The vertical arm of a handling module hangs on a horizontal driven pin by this part, 150 a year. Heights are from the pin's axis, depths ahead of the rear end of its bearing stack: two 22 × 6 mm bearings with 6 mm of rings between them, 18 mm in all, held by a 22 mm circlip. The arm is a rail 22 mm wide, its top at -17 and its front face 11 mm ahead, with M6 threads at -24 and -41. A vacuum tube 4 mm thick comes up a slot in the rail's back and must leave to the right above its top. A cover plate sits at height 14 with M4 screws at ±12.5 across, 5 mm ahead. The moving carriage's face lies 11 mm behind. Normal pull is 39 N; the motor's peak gives 188 N and tilts the bearings with 13.7 N m.

The tilting moment has to pass through the bearing stack, so both bearings share one long seat. I mill the part from aluminium flat bar and bore that seat from the front to 21.98 mm, a light press fit. A 2 mm lip at the rear and a circlip groove in front hold the stack.

The body is 32 mm wide, 63 high and 23 deep, which leaves 5 mm of wall beside the bearings. Below them the rear 13 mm is cut away. The remaining 10 mm leaf lies on the rail's front face, with two M6 clearance holes. Flat counterbores 4.5 mm deep take low screw heads and leave 5.5 mm beneath.

The vacuum tube needs a way out above the rail. I cut the shoulder at 25 degrees, rising to the right. The cut stays 12.5 mm from the pin's axis, so 1.5 mm of wall remains round the seat. Two blind M4 threads in the top take the cover plate.

CAD program (build123d, mm):

```python
"""Arm head: x to the right, y up from the pin's axis, z ahead from the rear face, which lies 2 mm behind the bearing stack.
ROD_Y, RAIL_FACE_Y and ARM_Y are depths in the module; these and the depths in TOP_SCREWS run negative toward the front."""

from build123d import *

LEAD_IN = 0.5
PITCH = {3: 0.5, 4: 0.7, 5: 0.8, 6: 1, 8: 1.25}
CLEAR = {3: 3.4, 4: 4.5, 5: 5.5, 6: 6.6, 8: 9}
RUN_OUT = 1.5  # pitches of core hole under a blind thread
BEARINGS = {"6000": (10, 15.1, 26, 8), "6900": (10, 13.8, 22, 6), "6800": (10, 12.9, 19, 5)}  # bore, inner ring, outside, width
ROD_Y = -86.5
SLEEVE_L = 6
RAIL_TOP = -17
RAIL_FRONT = -11.5
RAIL_FACE_Y = ROD_Y + RAIL_FRONT
ARM_W, ARM_TOP, ARM_BOTTOM, ARM_T, ARM_Y, ARM_LIP, ARM_BORE = 32, 14, -49, 23, -85, 2, 19
ARM_STEP, ARM_SHOULDER = ARM_Y - RAIL_FACE_Y, RAIL_TOP + 0.5
TUBE_WAY_ANGLE, TUBE_WAY_AT = 25, 12.5  # the shoulder slants away above the rail's slot and leads the vacuum tube out sideways
ARM_SCREWS_AT, ARM_SINK_D, ARM_SINK = (-24, -41), 12, 4.5
ARM_HOUSING = BEARINGS["6900"][2] - 0.02  # middle of N7; the inner rings slide on the pin and are clamped
ARM_STACK = 2 * BEARINGS["6900"][3] + SLEEVE_L  # a sleeve and three shim rings part the bearings, which take the pin's tilting moment
CIRCLIP_D, CIRCLIP_W, CIRCLIP_AT = 23, 1.1, ARM_LIP + ARM_STACK  # DIN 472
TOP_SCREWS = [(x, -7) for x in (-12.5, 12.5)]
TOP_TAP = 7.2
UP = (Align.CENTER, Align.CENTER, Align.MIN)
DOWN = (Align.CENTER, Align.CENTER, Align.MAX)


def on_top(z, points):
    return [Location((x, y, z)) for x, y in points]


def on_side(normal, points):
    return [Plane(p, z_dir=normal).location for p in points]


def bore(places, d, depth):
    with Locations(*places):
        Cylinder(d / 2, depth, align=DOWN, mode=Mode.SUBTRACT)


def seat(places, d, depth):
    """A bored or reamed hole with a lead-in."""
    bore(places, d, depth)
    with Locations(*places):
        Cone(d / 2, d / 2 + LEAD_IN, LEAD_IN, align=DOWN, mode=Mode.SUBTRACT)


def blind_thread(places, size, depth):
    bore(places, size, depth)
    bore(places, size - PITCH[size], depth + RUN_OUT * PITCH[size])


def disc(d, z0, z1, centre=(0, 0), mode=Mode.ADD):
    with Locations((*centre, z0)):
        Cylinder(d / 2, z1 - z0, align=UP, mode=mode)


with BuildPart() as part:
    with Locations((0, ARM_BOTTOM, 0)):
        Box(ARM_W, ARM_TOP - ARM_BOTTOM, ARM_T, align=(Align.CENTER, Align.MIN, Align.MIN))
        Box(ARM_W, ARM_SHOULDER - ARM_BOTTOM, ARM_STEP, align=(Align.CENTER, Align.MIN, Align.MIN), mode=Mode.SUBTRACT)
    with PolarLocations(TUBE_WAY_AT, 1, start_angle=TUBE_WAY_ANGLE - 90):
        Box(ARM_W, ARM_W, ARM_STEP, align=(Align.MIN, Align.CENTER, Align.MIN), mode=Mode.SUBTRACT)  # way for the vacuum tube
    bore(on_top(ARM_T, [(0, 0)]), ARM_BORE, ARM_T)
    seat(on_top(ARM_T, [(0, 0)]), ARM_HOUSING, ARM_T - ARM_LIP)
    disc(CIRCLIP_D, CIRCLIP_AT, CIRCLIP_AT + CIRCLIP_W, mode=Mode.SUBTRACT)
    screws = on_top(ARM_T, [(0, v) for v in ARM_SCREWS_AT])
    bore(screws, CLEAR[6], ARM_T)
    bore(screws, ARM_SINK_D, ARM_SINK)
    blind_thread(on_side((0, 1, 0), [(x, ARM_TOP, -y) for x, y in TOP_SCREWS]), 4, TOP_TAP)

result = part.part
```
